A soft-skinned battery of 520 g, 110 mm wide, 98 mm long and 28 mm thick, with its front and rear edges fully rounded to 14 mm radius, needs a firm underside that stays on it and meets a flat hook-and-loop tape on a quadcopter. Take as datum the point of the tape 8 mm left of its centre as seen from the front, nose toward -y: the tape reaches from -30 to 46 mm in x and 37 mm either way in y, the pack's centre lies at (8, 14), and a temperature sensor touches the pack from below at (-2, -27), with leads that run out forward. The pack pushes with up to 15 N in any direction; 40 a year.

The film can't take a peeling tape, so a thin plate is bonded under the pack and carries the tape's load.

The plate is 90 mm wide and 76 mm long. Its floor is only 1.2 mm thick, because the pack stiffens it once bonded and every millimetre lifts the battery. At the front the plate rises to 4.5 mm and follows the pack's rounded edge. This chock shows where the pack belongs during bonding and takes a forward push in bearing as well as in glue. The rear is left flat, and the pack runs on beyond it.

A notch 9 mm wide and 14 mm long, open to the front, lets the sensor touch the film and its leads pass.

It is printed lying flat in PA12, which forms the curved chock without a tool.

CAD program (FreeCAD, mm):

```python
"""Battery saddle. Bonded under the pack, with a chock round its front edge; hook-and-loop tape holds it on the tray."""

import math

import FreeCAD as App
import Part
from FreeCAD import Vector

TRAY_L = 76
TRAY_Y = 17
SADDLE_W = 90
SADDLE_H = 4.5
SADDLE_NOTCH_X = -4.5
SADDLE_NOTCH = (9, 14)
SADDLE_FLOOR = 1.2
PACK_W = 98
PACK_H = 28
PACK_Y = 31

# the pack's round front edge
r = PACK_H / 2
round_y = PACK_Y - TRAY_Y - PACK_W / 2 + r
round_z = SADDLE_FLOOR + r
angle = math.acos((round_z - SADDLE_H) / r)  # from straight down to the saddle's top

x = -SADDLE_W / 2
floor_back = Vector(x, TRAY_L / 2, SADDLE_FLOOR)
floor_front = Vector(x, round_y, SADDLE_FLOOR)
chock_mid = Vector(x, round_y - r * math.sin(angle / 2), round_z - r * math.cos(angle / 2))
chock_top = Vector(x, round_y - r * math.sin(angle), SADDLE_H)

outline = Part.makePolygon([
    chock_top,
    Vector(x, -TRAY_L / 2, SADDLE_H),
    Vector(x, -TRAY_L / 2, 0),
    Vector(x, TRAY_L / 2, 0),
    floor_back,
    floor_front,
])
chock = Part.Arc(floor_front, chock_mid, chock_top).toShape()
profile = Part.Face(Part.Wire(outline.Edges + [chock]))
saddle = profile.extrude(Vector(SADDLE_W, 0, 0))

# for the thermistor's leads
notch = Part.makeBox(
    SADDLE_NOTCH[0], SADDLE_NOTCH[1], SADDLE_H,
    Vector(SADDLE_NOTCH_X - SADDLE_NOTCH[0] / 2, -TRAY_L / 2, 0),
)
saddle = saddle.cut(notch)

result = saddle
Part.show(result)
```
